Carrying an aspirator by one hand puts 100 N upward on the top of its pump tower, 80 mm behind the bottle's axis; this top, of which 2,000 are needed a year, also admits the motor's cooling air and keeps spills out. From that axis and the tower's upper edge, it meets aluminium walls 117 mm wide that end at y = 204 mm, with M4 threads at x = ±46, y = 95 and 187 mm; two hooks of the front cover at x = ±30 mm, rising 3.4 mm outside a radius of 75.3 mm; an M12 suction fitting at (0, 189), seated 32 mm up; and a sensor board on 2.9 mm screws at x = −8.1 and 17.9, y = 146.3 mm, 24.5 mm up. The bottle, 136 mm across, lifts straight out in front, and the fingers need 80 × 30 mm.

Lid and handle are one injection moulding, so no joint between them has to carry the lift. Flame-retardant PC-ABS is tougher than plain ABS, which a carried part needs.

The pull acts 15 mm in front of the front screws. They take 100 × 107 / 92 = 116 N, or 58 N each, and their heads bear on 3 mm floors at the bottom of deep wells, directly above the aluminium.

The handle curves round the bottle at a radius of 72 mm or more, 4 mm clear of the glass, and leaves about 84 × 34 mm for the fingers. Its bar is about 8.6 mm high, as its top slopes down to the rear; four pockets from behind core it, so that the plastic round them is about 2 to 3 mm thick.

Air enters through 16 slots in the sides and ten in front. They are in upright walls, so a spill from above does not fall in. At the rear the roof is lowered to a flat seat for the suction fitting, with a 12.5 mm hole.

The part in CadQuery (millimetres):

```python
"""Lid."""

import math

import cadquery as cq

WALL = 3
DRAFT = 1.5
WELL_R = 72
TOWER_Y = 141
TOWER_HALF = 53
NOSE_Y = 52
SEAM_Z = 280
FACETS = [(39, 0), (35, 1.5), (27, 2), (25, 3), (13, 5.5)]  # along the side, outward
REAR_FACETS = [(39, 0), (37, 2), (13, 10)]
REAR_Y = TOWER_Y + TOWER_HALF + REAR_FACETS[-1][1]
POST = 46
POSTS = [(x, TOWER_Y + y) for y in (-POST, POST) for x in (-POST, POST)]
LID_H, LEDGE_H, SHOULDER_H, SEAT_H = 37, 24, 29, 32
HANDLE_H, HANDLE_T, HANDLE_W = 67, 9.5, 14
SOCKET_Y = 189
PORT_HOLE = 12.5
PUMP_Y = TOWER_Y + 6
CASE = 80
HEAD_SUNK = 1.5
SPACER_L = 20
COVER_TOP = HEAD_SUNK + SPACER_L
DUCT_Z = COVER_TOP + 2.5
VALVE_X = 12
HEAD_Y = PUMP_Y - CASE / 2 + HEAD_SUNK
DUCT_Y = HEAD_Y - DUCT_Z
TEE_Z, TEE_OFFSET = 262, 43  # from the elbow under the inlet socket
SENSOR_Z = SEAM_Z + 24.5
SENSOR_HOLES = [(-13, 0), (13, 0)]
ELBOW = cq.Plane((0, SOCKET_Y, TEE_Z), (0, 0, 1), (VALVE_X, DUCT_Y - SOCKET_Y, 0))
TEE = ELBOW.toWorldCoords((0, 0, TEE_OFFSET))
SENSOR = cq.Plane((TEE.x, TEE.y, SENSOR_Z), (1, 0, 0), (0, 0, -1))


def on(plane, x, y, z):
    return plane.toWorldCoords((x, y, z)).toTuple()


def rounded(*corners):
    """An outline through corners (x, y) or (x, y, radius)."""
    face = cq.Face.makeFromWires(cq.Wire.makePolygon([cq.Vector(*c[:2]) for c in corners], close=True))
    for x, y, radius in (c for c in corners if len(c) > 2):
        corner = cq.Vertex.makeVertex(x, y, 0)
        face = face.fillet2D(radius, [min(face.Vertices(), key=corner.distance)])
    return face.outerWire()


def both_sides(*right):
    return rounded(*right, *[(-c[0], *c[1:]) for c in reversed(right)])


def slot(width, height, radius):
    return both_sides((width / 2, -height / 2, radius), (width / 2, height / 2, radius))


def flared(outline, length, angle):
    """A solid that widens by angle along its length."""
    end = outline.offset2D(length * math.tan(math.radians(angle)), "intersection")[0]
    return cq.Workplane(obj=cq.Solid.makeLoft([outline, end.translate(cq.Vector(0, 0, length))], True))


def turned(*profile):
    """A solid of revolution through corners (r, z)."""
    return cq.Workplane("XZ").placeSketch(cq.Sketch().face(rounded(*profile))).revolve(360, (0, 0, 0), (0, 1, 0))


def cone(r0, z0, r1, z1):
    return turned((0, z0), (r0, z0), (r1, z1), (0, z1))


def lean(height):
    return height * math.tan(math.radians(DRAFT))


def tower_plan(inset, front):
    half = TOWER_HALF - inset
    side = [(half + h, TOWER_Y - t) for t, h in FACETS] + [(half + h, TOWER_Y + t) for t, h in reversed(FACETS)]
    rear = [(t, TOWER_Y + half + h) for t, h in REAR_FACETS]
    return both_sides((half, front), *side, (half, TOWER_Y + half, 7 - inset), *rear)


def lid_body(inset):
    """The lid without its handle as a solid, smaller all round by inset."""
    side = [(70, TOWER_Y - 58), (70, TOWER_Y + 58), (42, TOWER_Y + 20, 8), (42, TOWER_Y - 20, 8)]
    hollows = [
        (both_sides((43, 40), (43, 80, 6), (22, 102, 8)), LEDGE_H),
        (rounded(*side), SHOULDER_H),
        (rounded(*[(-c[0], *c[1:]) for c in reversed(side)]), SHOULDER_H),
        (both_sides((18, SOCKET_Y - 15, 8), (58, REAR_Y + 15)), SEAT_H),
    ]
    top = inset + lean(LID_H)
    plans = [
        tower_plan(inset, NOSE_Y + inset),
        tower_plan(top, NOSE_Y + top).translate(cq.Vector(0, 0, LID_H + 1)),
    ]
    crown = (
        cq.Workplane()
        .sphere(600 - inset)
        .rotate((0, 0, 0), (0, 1, 0), 90)
        .translate((0, TOWER_Y + 9, LID_H - 600))
    )
    body = (
        cq.Workplane(obj=cq.Solid.makeLoft(plans, True))
        .intersect(crown)
        .cut(cone(WELL_R + inset, 0, WELL_R + inset + lean(HANDLE_H), HANDLE_H))
    )
    for hollow, height in hollows:
        if inset:
            hollow = hollow.offset2D(0.8 * inset)[0]
        body = body.cut(flared(hollow, 18, 10).translate((0, 0, height - inset)))
    return body


def lid_openings():
    """What the slides form: at the right, at the left, in front and behind."""
    pocket = (  # pocket in the handle's leg
        cq.Workplane("YZ", origin=(TOWER_HALF - 8, NOSE_Y + 4 + 12.3 / 2, SHOULDER_H + 32 / 2))
        .eachpoint(flared(slot(12.3, 32, 1), 44, 1), True, True)
    )
    side = (
        cq.Workplane("YZ", origin=(TOWER_HALF - 4.5, 0, 0))
        .pushPoints([(TOWER_Y + s * t, 15) for t in (6, 14, 24.5, 32.5) for s in (-1, 1)])
        .eachpoint(flared(slot(5.6, 21, 1), 40, 1), True, True)
        .union(pocket)
        .cut(cone(WELL_R + WALL, 0, WELL_R + WALL + lean(HANDLE_H), HANDLE_H))
    )

    room = (  # room for the hand
        cq.Workplane("XZ", origin=(0, WELL_R + HANDLE_W + 4, 0))
        .eachpoint(flared(both_sides((42, LEDGE_H - 0.1), (42, HANDLE_H - HANDLE_T, 4)), 72, 1), True, True)
    )
    front = (
        cq.Workplane("XZ", origin=(0, WELL_R + 6, 12))
        .rarray(6.5, 1, 10, 1)
        .eachpoint(flared(slot(3.2, 15, 0.8), 60, 1), True, True)
        .union(room)
        .intersect(cq.Workplane().cylinder(2 * HANDLE_H, WELL_R + HANDLE_W + 2))
    )

    leg_slots = (
        cq.Workplane(cq.Plane((0, 70.5, 48.5), (-1, 0, 0), (0, 1, 0)))
        .rarray(2 * POST, 1, 2, 1)
        .eachpoint(flared(slot(2.6, 24, 1), 11, 0.7), True, True)
    )
    rear = (  # cores the handle
        cq.Workplane(cq.Plane((0, NOSE_Y, HANDLE_H - HANDLE_T / 2), (-1, 0, 0), (0, 1, 0)))
        .rarray(21.8, 1, 4, 1)
        .eachpoint(flared(slot(19, 3, 1), 40, 0.7), True, True)
        .cut(cq.Workplane().cylinder(2 * HANDLE_H, WELL_R + 4.5))
        .union(leg_slots)
    )
    return side, side.mirror("YZ"), front, rear


handle = (
    cq.Workplane(cq.Plane((0, NOSE_Y + 0.5, 0), (1, 0, 0), (0, -1, lean(1))))
    .placeSketch(
        cq.Sketch().face(both_sides((TOWER_HALF - 0.6, LEDGE_H - 2), (TOWER_HALF - lean(HANDLE_H), HANDLE_H, 12)))
    )
    .extrude(-40)
    .intersect(
        turned(
            (WELL_R, 0),
            (WELL_R + HANDLE_W + 2, 0),
            (WELL_R + HANDLE_W, HANDLE_H, 2.5),
            (WELL_R + lean(HANDLE_H), HANDLE_H, 3.5),
        )
    )
)
posts = (
    cq.Workplane()
    .pushPoints(POSTS)
    .eachpoint(cone(6, 0, 6.7, LID_H), True, True)
    .intersect(lid_body(WALL / 3))
)
# screw wells
wells = (
    cq.Workplane()
    .pushPoints(POSTS)
    .eachpoint(turned((0, 0), (2.25, 0), (2.25, WALL), (4, WALL), (4.6, LID_H), (0, LID_H)), True, True)
)
# bosses for the sensor board
bosses = (
    cq.Workplane()
    .pushPoints([on(SENSOR, x, y, SEAM_Z) for x, y in SENSOR_HOLES])
    .eachpoint(turned((1.2, 0), (3, 0), (3.15, 10.5), (0, 10.5), (0, 9.2), (1.1, 9.2)), True, True)
)
port = cq.Workplane(origin=(0, SOCKET_Y, 0)).circle(PORT_HOLE / 2).extrude(HANDLE_H)

lid = handle.union(lid_body(0)).cut(lid_body(WALL)).union(posts).cut(wells).union(bosses).cut(port)
for opening in lid_openings():
    lid = lid.cut(opening)

result = lid
```
